A box trailer's moulded shell, 4 mm thick, has a tapered nose. This part is the chassis edge that the nose is fixed to. Datum: centre line, foremost outside face of the shell, underside of the chassis; mm.

- Shell outside in plan: straight across to (±335, 0), corner radius 45; (±650, 310), radius 870; (±800, 535), radius 150; then straight back.
- Leave 3 for adhesive inside the shell.
- The ends meet the side rails' front ends, 610 back; the rails' outer walls lie 790 to 792 out.
- 17 rivets of 4.8, 18 up, at 0, 115, 230, 410 and then every 115 to 985, each way along the shell's outside.
- A 3 mm steel deck joins it 25 to 28 up.
- Two drawbar arms, 40 wide, pass under it at ±248, tops at 0.
- It carries only the edges of shell and deck, and a light guide for the brake rod under it, 65.5 right of the centre line.
- Salted roads; 1,500 a year.

The part has to follow the shell at a constant gap, so that the adhesive is equally thick all round. Its load is light, and S235 flat bar, 40 x 3, is enough.

I bend one length to the nose, with its outer face 7 inside the shell's outside: 4 of wall and 3 of adhesive. One piece leaves no joint behind the bond. The tightest inside radius is 35, more than ten thicknesses, which the bar takes easily. The ends stop at 610 and butt on the rails' outer walls.

A height of 40 takes the rivets at 18 and the deck at 25 to 28, and leaves 12 above the deck for a weld. The 17 holes are drilled after bending, so that the bends can't shift their spacing. They are 5.1 wide, which leaves room for zinc round a 4.8 rivet. The bar is hot-dip galvanised against the salt.

The model, in OpenSCAD:

```openscad
// Nose rim. z = 0 is the chassis's underside; y runs rearward, with the shell's foremost face at y = -1740.

$fn = 96;
ARC_STEPS = 48;  // facets in each rounded corner of the plan

SIDES = [-1, 1];
THIN = 3;
HALF = 800;
WALL = 4;
NOSE_Y = -1740;
LOWER_PLAN = [[HALF, 1400], [HALF, -1205, 150], [650, -1430, 870], [0, -2070, 300]];
EDGE_R = 45;
TRIM_T = 3;
TRIM_RIVET_Z = 330;
TRIM_PITCH = 115;
TRIM_CORNER = 410;
TRIM_RIVETS = concat(
    [for (k = [0:2]) k * TRIM_PITCH],
    [for (k = [0:5]) TRIM_CORNER + k * TRIM_PITCH]
);  // along the nose, from its middle
FRAME_Z = 312;
FRONT_Y = -1130;
BOND = 3;
RIVET_HOLE = 5.1;  // for rivets of 4.8, with room for the zinc
RIM_INSET = WALL + BOND;
RIM_H = 40;

NOSE_CORNER = [
    LOWER_PLAN[2].x * (LOWER_PLAN[3].y - NOSE_Y) / (LOWER_PLAN[3].y - LOWER_PLAN[2].y),
    NOSE_Y,
    EDGE_R
];
NOSE_PLAN = [[HALF, -1000], LOWER_PLAN[1], LOWER_PLAN[2], NOSE_CORNER];

function xy(c) = [c.x, c.y];
function unit(v) = v / norm(v);

// The arc that rounds a left-hand corner (x, y, radius).
function rounded(before, corner, after) =
    let (
        r = corner[2],
        u = unit(xy(corner) - xy(before)),
        v = unit(xy(after) - xy(corner)),
        turn = acos(u * v),
        start = xy(corner) - u * r * tan(turn / 2),
        left = [-u.y, u.x]
    )
    [for (k = [0:ARC_STEPS])
        let (a = turn * k / ARC_STEPS)
        start + r * (u * sin(a) + left * (1 - cos(a)))];

// An open line through the corners (x, y, radius), rounded between its ends.
function outline(corners) = concat(
    [xy(corners[0])],
    [for (i = [1:len(corners) - 2]) each rounded(corners[i - 1], corners[i], corners[i + 1])],
    [xy(corners[len(corners) - 1])]
);

// The closed plan of a half line that starts on the centreline.
function mirrored(half) = concat(
    half,
    [for (i = [len(half) - 1:-1:1]) [-half[i].x, half[i].y]]
);

// The point and the tangent at a distance d along a line.
function along(line, d, i = 0) =
    let (step = line[i + 1] - line[i], length = norm(step))
    d <= length
        ? [line[i] + step * d / length, step / length]
        : along(line, d - length, i + 1);

// The nose's right half, from its middle to the rear.
HALF_LINE = outline(concat(
    [[0, NOSE_Y]],
    [for (i = [len(NOSE_PLAN) - 1:-1:0]) NOSE_PLAN[i]]
));

// On the outside of the nose, at the rivets' height above the ground.
module trim_fixings() {
    for (d = TRIM_RIVETS) {
        fixing = along(HALF_LINE, d);
        p = fixing[0];
        t = fixing[1];
        for (side = d == 0 ? [1] : SIDES)
            translate([side * p.x, p.y, TRIM_RIVET_Z - FRAME_Z])
                rotate([0, 90, atan2(-t.x, side * t.y)])
                    children();
    }
}

// The nose's plan between two insets, ahead of y = end.
module nose_shape(outer, inner, end, height) {
    plan = mirrored(HALF_LINE);
    linear_extrude(height)
        difference() {
            offset(delta = -outer) polygon(plan);
            offset(delta = -inner) polygon(plan);
            translate([-HALF, end]) square([2 * HALF, HALF]);
        }
}

difference() {
    nose_shape(RIM_INSET, RIM_INSET + THIN, FRONT_Y, RIM_H);
    trim_fixings()
        translate([0, 0, TRIM_T + 1 - 15])
            cylinder(h = 15, d = RIVET_HOLE);
}
```
